This nut clamps a small air cylinder to a 5 mm bracket plate. Measured from the shoulder that the plate rests on, the cylinder's nose has a plain pilot of 25.97 mm up to 1.5 mm, a relief of 23.8 mm up to 3 mm, then an M26x1.5 thread up to its tip at 14 mm, and a moving stop strikes that tip, so nothing may stand beyond it. Without a plate the nut must still run right up to the shoulder. The cylinder pushes and pulls with 412 N, or 618 N at test; the channel around it is 42 mm wide, and the yearly need is 8,000.

I turn it from 32 mm hexagon bar in free-cutting steel and nickel-plate it; the bar already has the spanner flats. Its corners measure 37 mm, inside the 42 mm channel.

At 8 mm thick it ends 13 mm from the shoulder on a 5 mm plate, 1 mm short of the tip. A plain thread would jam on the 25.97 pilot when there is no plate, so one face has a recess 26.4 across and 1.5 deep that passes over it. This leaves 6.5 mm of thread, a little over four turns.

Tightened to 30 N m, it clamps with about 30 / (0.2 × 0.026) = 5.8 kN, nine times the test load. Both faces are chamfered at the corners, and the thread's outer edge is broken.

CAD program (OpenSCAD, mm):

```openscad
// Mounting nut.

$fn = 96;

EDGE = 0.2;
NOSE_D = 26;
PILOT_L = 1.5;
MOUNT_NUT_AF = 32;
MOUNT_NUT_T = 8;
MOUNT_RECESS_D = NOSE_D + 0.4;  // passes over the nose's pilot

eps = 0.01;

// Round piece about z, from [diameter, z] points of its half section.
module turned(points) {
    rotate_extrude()
        polygon([for (p = points) [p[0] / 2, p[1]]]);
}

// Hexagonal prism about z, with corners on the x axis.
module hex_prism(flats, length) {
    linear_extrude(length)
        circle(d = flats / cos(30), $fn = 6);
}

// Hex nut with bevelled corners and a recess in its lower face.
module hex_nut(d, flats, thickness, recess_d, recess_l) {
    wide = 1.2 * flats;
    bevel = (wide - flats) / 2 * tan(30);

    intersection() {
        turned([
            [recess_d, 0],
            [flats - EDGE, 0],
            [wide - EDGE, bevel],
            [wide - EDGE, thickness - bevel],
            [flats - EDGE, thickness],
            [d + 2 * EDGE, thickness],
            [d, thickness - EDGE],
            [d, recess_l],
            [recess_d, recess_l]
        ]);
        translate([0, 0, -eps])
            hex_prism(flats, thickness + 2 * eps);
    }
}

hex_nut(NOSE_D, MOUNT_NUT_AF, MOUNT_NUT_T, MOUNT_RECESS_D, PILOT_L);
```
